The wired handset of a bench lift closes along a level seam. This is its lower half. Heights are from the seam; x runs along the handset from its middle toward the lead.

- The upper half is 160 x 48 mm outside, with bowed ends (38 mm radius) and 7 mm corners. Round its seam it has a recess, set in 1.1 mm from the outside and 1.1 mm high.
- A circuit board, 124 x 34 x 1.6 mm, lies with its underside at -1.5 mm. Its leads reach 2 mm lower.
- The board has 2.4 mm holes at x = ±56, y = ±11 mm. Above them the upper half has bosses with 1.7 mm pilot holes.
- Thumbs press the board at x = -42 and -18 mm, with up to 30 N.
- The lead's moulded relief has a 7 mm neck, 3.9 mm long, on the seam line at the x = 80 mm end.
- Depth 12 mm or less below the seam.
- Dropped and wiped now and then. 1,000 a year.

The shell has to locate on its partner, carry the board and trap the lead, so one ABS moulding does all three. Walls are 2 mm, with 2 degrees of draft, and it reaches 10 mm below the seam.

Its rim rises 1 mm above the seam and is set in 1.2 mm, which leaves 0.1 mm all round in the upper half's recess.

Four hollow pillars carry the board at its holes. Wells in the underside, 6.5 mm deep, sink the heads of 2.2 x 9.5 mm tapping screws. These pass 2 mm of plastic and the board, and bite 5.9 mm into the bosses above. The wells also keep the pillars thin-walled, so that they don't leave sink marks.

The pillars are 112 mm apart along the board, too far to back the keys. Two slim posts at x = -30 mm hold the board up there, between the two pressing points.

A round-bottomed notch, 7 mm wide, takes the lead's neck. With no undercuts, a simple two-plate mould will do.

CAD program (CadQuery, mm):

```python
"""Lower shell. z = 0 is its underside, 10 below the seam."""

import math

import cadquery as cq

HAND_L = 160
HAND_W = 48
HAND_END_R = 38
HAND_CORNER = 7
WALL, DRAFT, SEAM_Z, LAP, STEP = 2, 2, 10, 1, 1.2
PAD_X = -30
CORD_HOLE = 7
BOARD_W = 34
BOARD_Z = 8.5
BOARD_HOLE = 2.4
BOSSES = [(x, y) for x in (-56, 56) for y in (-11, 11)]
WELL_D = 4.8
WELL_DEPTH = BOARD_Z - WALL


def hand_outline(inset):
    end = HAND_L / 2 - inset
    y = HAND_W / 2 - inset
    x = HAND_L / 2 - HAND_END_R + math.sqrt((HAND_END_R - inset) ** 2 - y**2)
    return (
        cq.Sketch()
        .segment((-x, -y), (x, -y))
        .arc((x, -y), (end, 0), (x, y))
        .segment((x, y), (-x, y))
        .arc((-x, y), (-end, 0), (-x, -y))
        .assemble()
        .vertices()
        .fillet(HAND_CORNER - inset)
    )


def cones(points, bottom_radius, top_radius, height):
    cone = cq.Solid.makeCone(bottom_radius, top_radius, height)
    return cq.Workplane("XY").pushPoints(points).eachpoint(lambda loc: cone.moved(loc))


def lower_shell_body():
    return (
        cq.Workplane("XY", origin=(0, 0, SEAM_Z + LAP))
        .placeSketch(hand_outline(STEP))
        .extrude(-(SEAM_Z + LAP), taper=DRAFT)
        .faces("<Z")
        .edges()
        .fillet(WALL)
        .cut(cones(BOSSES, WELL_D / 2 + 0.15, WELL_D / 2, WELL_DEPTH))
    )


room = (
    cq.Workplane("XY", origin=(0, 0, SEAM_Z + LAP))
    .placeSketch(hand_outline(STEP + WALL))
    .extrude(-(SEAM_Z + LAP - WALL), taper=DRAFT)
    .faces("<Z")
    .edges()
    .fillet(WALL / 2)
    .cut(cones(BOSSES, WELL_D / 2 + 1.6, WELL_D / 2 + 1.35, BOARD_Z))
    # posts that back the board under the keys
    .cut(cones([(PAD_X, y) for y in (-BOARD_W / 3, BOARD_W / 3)], 1.25, 1, BOARD_Z))
)

board_holes = cq.Workplane("XY").pushPoints(BOSSES).circle(BOARD_HOLE / 2).extrude(SEAM_Z)

cord_slot = (
    cq.Workplane("YZ", origin=(HAND_L / 2, 0, 0))
    .center(0, SEAM_Z + CORD_HOLE / 2)
    .slot2D(2 * CORD_HOLE, CORD_HOLE, 90)
    .extrude(-3 * WALL)
)

result = lower_shell_body().cut(room).cut(board_holes).cut(cord_slot)
```
